- Front rail above two drawers in a hall table. It ties the front legs together and is lowered in after they stand.
- Datum: mid-length, underside of the top, front face of the drawers.
- Leg faces at ±390 mm. Each leg has a dovetail socket open at the top: 12 deep, 18 long, 24.9 wide at the mouth, 30 at the end, centred 19.5 mm back.
- Three kickers meet it 43 mm back, with stubs 8 thick and 10 long, 10 mm down: 20 wide at ±364, 40 wide at 0.
- A divider's shoulder meets it 20 mm down at mid-length. Its dovetail, 5 high, flares 8° a side to 18.8 wide at the tip, has a rounded inner end and slides in 26 mm from the front.
- Two drawer stops pivot on its rear at ±200.5 mm, 10 mm down, on 3.5 x 19 screws with 7.6 mm under the head.
- Load: 100 N down at mid-length, its share from the top.
- 24 a year; the front shows.

Because the rail arrives from above, ordinary tenons can't enter the legs. Lapped dovetails can, and their flare holds the legs together. Each takes the upper 12 mm of the 20 mm thickness, and the remaining 8 mm butts against the leg. The tails are 17.5 mm long in 18 mm sockets, so the shoulders close before the tips touch.

The rail is walnut, 780 x 43 x 20 mm between shoulders, routed with standard cutters. The rear edge has three mortises 11 mm deep, with relieved corners for square stubs. The divider's socket is in the lower face, open to the front and rounded at its inner end like the cutter's path.

These cuts meet at mid-length, where a section modulus of about 1,650 mm³ remains. Bending there is 100 x 780 / 4 = 19,500 N·mm, or 12 MPa, against some 100 MPa for walnut.

Two 2.5 mm pilot holes, 11.9 mm deep, take the stops' screws.

CAD program (CadQuery, mm):

```python
"""Upper rail.

The origin is the middle of the rail's body: at mid-length, 10 mm below the underside of the top
and 21.5 mm behind the front face of the drawers. +y points to the rear and +z up.
"""

from math import radians, tan
import cadquery as cq

SPAN_X, SPAN_Y = 780, 228  # between the legs
LEG = 45
BOARD = 20  # thickness of aprons, rails, stretchers and drawer fronts
APRON_SET = 5
RAIL_SET = 3
DIVIDER_W, DIVIDER_TAIL, DIVIDER_TAIL_H = 22, 19, 5
DIVIDER_D = 26
FIT, GLUE_ROOM = 0.2, 1  # play across a joint, and room under a tenon
SLACK = 1  # hidden ends and edges stand this much clear, so that they can't hold the frame's shoulders open
TENON_T = 8
STUB_L = 10
RELIEF_D, RELIEF_IN = 5, 1.6  # cutter reliefs in the corners
TAIL_ANGLE = 8
RAIL_TAIL_W, RAIL_TAIL_L, RAIL_TAIL_T = 30, 18, 12  # dovetails of the upper rail
STUB_W, CENTRE_STUB_W, STUB_IN = 20, 40, 46  # stub tenons, and their distance from the side apron
BUTTON_T = 6
PILOT_D = 2.5
TIP_ROOM = 0.5
PAN_L = 19
WASHER_T = 0.8
WAVE_H = 0.8
FLARE = tan(radians(TAIL_ANGLE))
LEG_X, LEG_Y = (SPAN_X + LEG) / 2, (SPAN_Y + LEG) / 2
APRON_OFF = (LEG - BOARD) / 2 - APRON_SET
INNER_X = LEG_X + APRON_OFF - BOARD / 2
FRONT_Y = RAIL_SET - LEG_Y - LEG / 2
RUNNER_L = SPAN_Y - 2 * SLACK
RAIL_W = -FRONT_Y - RUNNER_L / 2
RAIL_Y = FRONT_Y + RAIL_W / 2
RAIL_OFF = LEG_Y + RAIL_Y  # from the middle of the leg to that of the rail
DIVIDER_RUN = DIVIDER_D - DIVIDER_TAIL / 2
RAIL_NECK, RAIL_TAIL_OUT = RAIL_TAIL_W - FIT - 2 * RAIL_TAIL_L * FLARE, RAIL_TAIL_L - SLACK / 2
STUB_X = INNER_X - STUB_IN
STUB_MORTISES = ((-STUB_X, STUB_W), (0, CENTRE_STUB_W), (STUB_X, STUB_W))
OPENING_W = (SPAN_X - DIVIDER_W) / 2
DRAWER_X = (OPENING_W + DIVIDER_W) / 2
BUTTON_STACK = BUTTON_T + WASHER_T + WAVE_H


def relief_pitch(size):
    return size + FIT - 2 * RELIEF_IN


def mortise(tenon_w, tenon_l):
    """The room for a square tenon, from y = 0 towards -y, with corners relieved for the cutter."""
    outline = (
        cq.Sketch()
        .rect(tenon_w + FIT, TENON_T + FIT)
        .rarray(relief_pitch(tenon_w), relief_pitch(TENON_T), 2, 2)
        .circle(RELIEF_D / 2)
        .clean()
    )
    return cq.Workplane("XZ").placeSketch(outline).extrude(tenon_l + GLUE_ROOM)


def dovetail(tip, length, run):
    """A dovetail that flares from z = 0 up to its tip, round about the origin and straight along -y."""
    neck = tip - 2 * length * FLARE
    straight = (
        cq.Workplane("XZ")
        .polyline([(-neck / 2, 0), (neck / 2, 0), (tip / 2, length), (-tip / 2, length)])
        .close()
        .extrude(run)
    )
    end = (
        cq.Workplane("XZ")
        .polyline([(0, 0), (neck / 2, 0), (tip / 2, length), (0, length)])
        .close()
        .revolve(180, (0, 0, 0), (0, 1, 0))
    )
    return straight.union(end)


def pilot(screw, through):
    """Depth of the pilot hole for a screw that first passes through so much."""
    return screw - through + TIP_ROOM


rail = cq.Workplane("XY").box(SPAN_X, RAIL_W, BOARD)
for x, stub_w in STUB_MORTISES:
    rail = rail.cut(mortise(stub_w, STUB_L).translate((x, RAIL_W / 2, 0)))

tip = RAIL_NECK + 2 * RAIL_TAIL_OUT * FLARE
tail_outline = (
    cq.Sketch()
    .polygon([
        (0, -RAIL_NECK / 2),
        (RAIL_TAIL_OUT, -tip / 2),
        (RAIL_TAIL_OUT, tip / 2),
        (0, RAIL_NECK / 2),
        (0, -RAIL_NECK / 2),
    ])
    .push([(RELIEF_D / 2, -RAIL_NECK / 2), (RELIEF_D / 2, RAIL_NECK / 2)])
    .circle(RELIEF_D / 2, mode="s")
)
tail = (
    cq.Workplane("XY", origin=(SPAN_X / 2, -RAIL_OFF, BOARD / 2))
    .placeSketch(tail_outline)
    .extrude(-RAIL_TAIL_T)
)
rail = rail.union(tail).union(tail.mirror("YZ"))

# divider socket in the rail's lower face, open to the front
socket = dovetail(DIVIDER_TAIL, DIVIDER_TAIL_H, DIVIDER_RUN)
rail = rail.cut(socket.translate((0, DIVIDER_RUN - RAIL_W / 2, -BOARD / 2)))

pilots = (
    cq.Workplane("XZ", origin=(0, RAIL_W / 2, 0))
    .pushPoints([(-DRAWER_X, 0), (DRAWER_X, 0)])
    .circle(PILOT_D / 2)
    .extrude(pilot(PAN_L, BUTTON_STACK))
)
rail = rail.cut(pilots)

result = rail
```
